A drone's GPS and compass stand on a thin mast above the hub. The part wanted here holds the mast upright on the hub's top plate.

- Mast: laminate rod, 4 mm in diameter.
- Plate: 2 mm thick, with one 3.2 mm hole on the mast's axis, open from below during assembly.
- Load: 3 g on the GPS, about 0.7 N sideways, 188 mm above the plate.
- Bolt heads on the plate leave a free circle of 40 mm round the axis.
- The compass must not be disturbed, so no steel beyond one small screw.
- Dry outdoor use with steady vibration; 20 a year.

The load is small but its lever is long: 0.7 N × 188 mm = 0.13 N m at the plate. A 16 mm round base turns that into about 130 / 8 = 16 N on the single M3 screw from below, which is little for it.

Everything is round and on one axis, so the foot is turned from 6061-T6, which is not magnetic, and anodised.

The rod is bonded into a socket 12 mm deep, three times its diameter. At 4.1 mm the socket leaves room for the adhesive. From below, an M3 thread runs 7 mm deep; its core hole ends 3.5 mm short of the socket, so the screw cannot push on the mast.

Above the 3 mm high base, a cone narrows to a 9 mm shank, which leaves about 2.4 mm of wall round the rod. The foot is 24 mm tall.

The model, in build123d:

```python
"""Mast foot."""

import math
from build123d import *

EDGE = 0.3
MAST_SOCKET = 12
MAST_FOOT_D = 16
MAST_FOOT_H = 24


def eased(points):
    """A closed profile of (radius, height); a third number is a chamfer on that corner."""
    out = []
    for before, here, after in zip(points[-1:] + points[:-1], points, points[1:] + points[:1]):
        for other in (before, after) if len(here) > 2 else ():
            share = here[2] / math.dist(here[:2], other[:2])
            out.append((here[0] + share * (other[0] - here[0]), here[1] + share * (other[1] - here[1])))
        if len(here) == 2:
            out.append(here)
    return out


def half_section(profile):
    with BuildSketch(Plane.XZ) as section:
        Polygon(*profile, align=None)
    return section.sketch


def drilled(points, d, depth=None, plane=Plane.XY):
    """Cutters for holes at points of a plane: through, or depth deep below it."""
    start, length = (-200, 400) if depth is None else (-depth, depth)
    return [Solid.make_cylinder(d / 2, length, Plane(plane.from_local_coords((x, y, start)), z_dir=plane.z_dir)) for x, y in points]


def tapped(points, d, depth, plane=Plane.XY):
    """Cutters for blind threads below a plane, with the core hole that runs on past them."""
    pitch = PITCH[d]
    return drilled(points, d, depth, plane) + drilled(points, d - pitch, depth + 3 * pitch, plane)


PITCH = {2.5: 0.45, 3: 0.5, 4: 0.7, 5: 0.8, 6: 1}
DOWN = (0, 0, -1)
FOOT_THREAD = 7
MAST_FOOT = eased([(0, 0), (MAST_FOOT_D / 2, 0, EDGE), (MAST_FOOT_D / 2, 3), (4.5, 7), (4.5, MAST_FOOT_H, 0.8), (0, MAST_FOOT_H)])
MAST_HOLE = 4.1
UNDERSIDE = Plane((0, 0, 0), (1, 0, 0), DOWN)

with BuildPart() as foot:
    revolve(half_section(MAST_FOOT), Axis.Z)
    add(tapped([(0, 0)], 3, FOOT_THREAD, UNDERSIDE), mode=Mode.SUBTRACT)
    add(drilled([(0, 0)], MAST_HOLE, MAST_SOCKET, Plane.XY.offset(MAST_FOOT_H)), mode=Mode.SUBTRACT)

result = foot.part
```
